A roof leaf on a delivery robot swings open on cranks and is kept at the right tilt by a second, passive link at each end. I want that second link.

Seen from the end, with width from the centreline and height from the ground, its fixed pivot is at 156.9 / 933.7 mm. Its pin on the leaf moves from 17.0 / 1,025.0 when shut to 243.7 / 1,076.5 when open. Both pins are 8 mm shoulder screws in flanged plastic bushes, 10 mm outside and 9.5 mm long. In the same plane the crank's hub, 19 mm in radius, turns about 224.3 / 974.1.

Somebody leaning on the leaf's edge puts 310 N along the link. A push along the robot adds 50 N sideways at the leaf's pin. Wet, dusty, no grease; 80 a year.

Both leaf positions lie 167.05 mm from the fixed pivot, so that is the distance between the eyes. Along its length the link is hardly loaded: 310 N on the 60 mm² beside an eye's hole is 5 MPa. The sideways push decides the section. 50 N x 167 mm = 8.4 N m on the 10 x 6 mm of steel beside the fixed eye's hole makes 140 MPa. At 3 mm thick it would be about 560 MPa, past the yield of S355, so I stay with 6 mm.

The eyes are 20 mm across, which leaves 5 mm of steel round each 10 mm hole. Between them the strap is 14 mm wide and passes the crank's hub with about 10 mm to spare when the leaf is open.

The outline is laser-cut from S355 plate. The holes are then reamed, because the bushes are pressed in and a laser edge is too rough for that. Tumbling takes off the burrs, and powder coat keeps out the rust. The holes are plugged for the coating: a layer of nearly 0.1 mm on their walls would spoil the press fit.

The part in CadQuery (millimetres):

```python
"""Guide link, lying flat on z = 0: the fixed pivot's eye is at the origin, the leaf pin's eye on +x. LEAF_OPEN and LEAF_SHUT place the leaf's inner top edge as (width from the centreline, height from the ground); LEAF_PINS are counted from that edge, with the leaf level."""

import math
import cadquery as cq

ROOF_Z = 1035
SEAL_SHUT = 4
LEAF_LIP = 12
LEAF_TILT = 22
LEAF_OPEN, LEAF_SHUT = cq.Vector(220, 1095), cq.Vector(SEAL_SHUT / 2, ROOF_Z + SEAL_SHUT + LEAF_LIP)
LEAF_PINS, PIVOT_DROPS = (cq.Vector(15, -26), cq.Vector(80, -20)), (120, 100)  # guide link, drive link
LINK_T = 6


def polar(r, angle):
    return cq.Vector(r * math.cos(math.radians(angle)), r * math.sin(math.radians(angle)))


def heading(v):
    return math.degrees(math.atan2(v.y, v.x))


def on_leaf(p):
    return LEAF_OPEN + polar(p.Length, heading(p) + LEAF_TILT)


def link_pivot(pin, drop):
    """A link turns about a point as far from its pin on the shut leaf as from the one on the open leaf."""
    shut, opened = LEAF_SHUT + pin, on_leaf(pin)
    return (shut + opened) * 0.5 + polar(drop, heading(opened - shut) - 90)


GUIDE_PIN = on_leaf(LEAF_PINS[0])
GUIDE_PIVOT = link_pivot(LEAF_PINS[0], PIVOT_DROPS[0])

length = (GUIDE_PIN - GUIDE_PIVOT).Length
near_r = 10
far_r = 10
far_hole = 10
near_hole = 10

link = (
    cq.Workplane("XY")
    .box(length, 14, LINK_T, centered=(False, True, False))
    .union(cq.Workplane("XY").circle(near_r).extrude(LINK_T))
    .union(cq.Workplane("XY").center(length, 0).circle(far_r).extrude(LINK_T))
    .cut(cq.Workplane("XY").center(length, 0).circle(far_hole / 2).extrude(LINK_T))
    .cut(cq.Workplane("XY").circle(near_hole / 2).extrude(LINK_T))
)

result = link
```
